Eight of these stand in each test handler, 480 a year. They hold the hot inner lining, at 125 °C, away from cool aluminium plates, and the heated tracks are bolted up through them.

- From the cool plate's face to the back of the lining: 25 mm.
- An M5 screw runs through the middle and clamps the stack with up to 3 kN.
- Four stand in 19 mm holes in the insulation. Beside the other four its edge is 8 mm from the screw's centre.
- The lining is thin sheet, so it needs a flat ring to sit on.

As little heat as possible should cross. The length must hold when hot, since it sets the height of the tracks.

The piece is a column that must be stiff, square and a poor conductor at 125 °C. Phenolic laminate suits: at about 0.3 W/m K, a metal sleeve of the same size would pass at least fifty times the heat. Common thermoplastics would creep under a hot screw.

It is turned from 12.7 mm rod to 12 mm, with a 5.5 mm bore for the M5 screw, and parted to 25 mm. In a 19 mm hole this leaves 3.5 mm all round, and 2 mm where the insulation's edge is 8 mm away.

The smallest section is the end with the 0.5 mm chamfer: a ring of 11 mm outside and 5.5 mm inside, 71 mm². At 3 kN it carries 42 MPa, moderate for this laminate in compression.

Heat through one spacer is 0.3 × 89×10⁻⁶ m² × 105 K / 0.025 m = 0.11 W, so eight lose less than 1 W. The steel screw inside each passes far more, about 45 × 14×10⁻⁶ m² × 105 K / 0.025 m = 2.6 W, so with their screws the eight lose some 20 W. That is more than need cross: the screws must be stainless, A2-70. At about 15 W/m K each passes a third, 0.9 W, and the eight with their spacers lose some 8 W. The 3 kN is 211 MPa on the thread's 14.2 mm², under half of that steel's 450 MPa yield. Both ends are plain faces and need no second set-up beyond parting off.

CAD program (build123d, mm):

```python
"""Wall spacer."""

import math
from build123d import *

FELT = 25
CLEARANCE = {2.5: 2.9, 3: 3.4, 4: 4.5, 5: 5.5, 6: 6.6, 8: 9}


def outline(points, plane=Plane.XY):
    """A face through (a, b) corners; (a, b, r) is rounded."""
    corners = [Vector(p[0], p[1]) for p in points]
    ends, edges = [], []
    for i, p in enumerate(points):
        here = corners[i]
        back, on = (corners[i - 1] - here).normalized(), (corners[(i + 1) % len(points)] - here).normalized()
        r, half = (p[2] if len(p) > 2 else 0), math.radians(back.get_angle(on)) / 2
        ends.append((here + back * (r / math.tan(half)), here + on * (r / math.tan(half))))
        if r:
            edges.append(Edge.make_three_point_arc(ends[-1][0], here + (back + on).normalized() * (r / math.sin(half) - r), ends[-1][1]))
    edges += [Edge.make_line(ends[i - 1][1], ends[i][0]) for i in range(len(ends)) if (ends[i - 1][1] - ends[i][0]).length > 1e-6]
    return plane * Face(Wire(edges))


def turned(points):
    """Revolves a half section (r, z) about z."""
    revolve(outline(points, Plane.XZ), Axis.Z)


SPACER_D = 12.7
length = FELT

with BuildPart() as sleeve:
    turned([(CLEARANCE[5] / 2, 0), (SPACER_D / 2 - 0.35, 0), (SPACER_D / 2 - 0.35, length - 0.5), (SPACER_D / 2 - 0.85, length), (CLEARANCE[5] / 2, length)])

result = sleeve.part
```
